A fan in a compressor's cabinet blows cooling air through a sheet-steel wall. This part surrounds the blades, so that the air does not slip back round their tips.

- Datum: the wall's downstream face, on the fan's axis.
- Wall: steel, 1.5 mm thick, with a 308 mm round opening.
- Impeller: plastic, 300 mm across with a 100 mm hub, 2,500 rpm. Its blades lie 18 to 47 mm downstream of the datum. It must never touch.
- The fan's bracket stands on the same side; its two legs leave 330 mm between them.
- Load: only the air's pressure and the machine's vibration.
- Warm air with workshop dust, 800 machines a year.

The blades lie outside the wall's own thickness, so the opening needs a collar. I make it 50 mm wide, which covers the blades and 3 mm more.

Its inside measures 308 mm, flush with the opening, so no edge disturbs the air. That leaves 4 mm at the blade tips, enough for a rolled ring that is not perfectly round. The gap takes π · 304 · 4 = 3,820 mm², about 6% of the area that the blades sweep. Outside, the ring is 311 mm wide and stays 9.5 mm clear of each bracket leg.

It is a laser-cut strip of DC01, rolled and welded shut. A collar drawn from the wall itself would need a large press tool, which 800 a year hardly repay. The strip is 1.5 mm thick like the wall, so both heat evenly when they are welded together. The ring also stiffens the opening's edge. Both are then powder-coated as one piece.

The part in CadQuery (millimetres):

```python
"""Fan ring."""

import cadquery as cq

BAFFLE_T = 1.5
FAN_D = 300
FAN_RING_D = FAN_D + 8
FAN_RING_W = 50

result = (
    cq.Workplane("XY", origin=(0, 0, -FAN_RING_W))
    .circle(FAN_RING_D / 2 + BAFFLE_T)
    .circle(FAN_RING_D / 2)
    .extrude(FAN_RING_W)
)
```
